When an underwater vehicle is set up for a new site, its balance is corrected with small weights inside the dry hull. Each vehicle carries two, and more may be added.

They rest on a flat brass bar, 44.45 mm wide and 12.7 mm thick. Countersunk M5 × 25 screws come up through it from below, on its centre line and 60 mm apart. Neighbouring weights may be as close as 120 mm, middle to middle.

Requirements:
- about 0.3 kg each, so that one step is felt but not coarse in a vehicle of 38 kg;
- no loose nuts, since the top is hard to reach;
- no effect on a nearby compass;
- no overhang beyond the bar's sides.

A weight with no other duty should be a piece of bar with two holes. Brass is dense, leaves the compass alone and matches the bar underneath.

I use stock of the same 44.45 mm width, so nothing overhangs, and 9.525 mm thick. Sawn to 85 mm, it weighs 85 × 44.45 × 9.525 mm³ × 8.5 g/cm³ = 0.31 kg before drilling. That length covers both screws with 12.5 mm beyond each, and leaves 35 mm between neighbours at the closest spacing.

The two M5 holes are tapped right through, 60 mm apart, so the weight is its own nut. A 25 mm screw passes the 12.7 mm bar and fills the full thickness of thread, standing about 3 mm out on top. Moving a weight takes one hex key, from below.

CAD program (FreeCAD, mm):

```python
"""Trim weight."""

import FreeCAD as App
import Part
from FreeCAD import Vector

KEEL_W = 44.45
WEIGHT_L = 85
WEIGHT_T = 9.525
WEIGHT_PITCH = 60
TAP = 5  # M5 thread, cut at its full diameter

WEIGHT_HOLES = [
    Part.makeCylinder(TAP / 2, WEIGHT_T + 2, Vector(side * WEIGHT_PITCH / 2, 0, -1))
    for side in (-1, 1)
]

weight = Part.makeBox(WEIGHT_L, KEEL_W, WEIGHT_T, Vector(-WEIGHT_L / 2, -KEEL_W / 2, 0))
weight = weight.cut(WEIGHT_HOLES)

result = weight
Part.show(result)
```
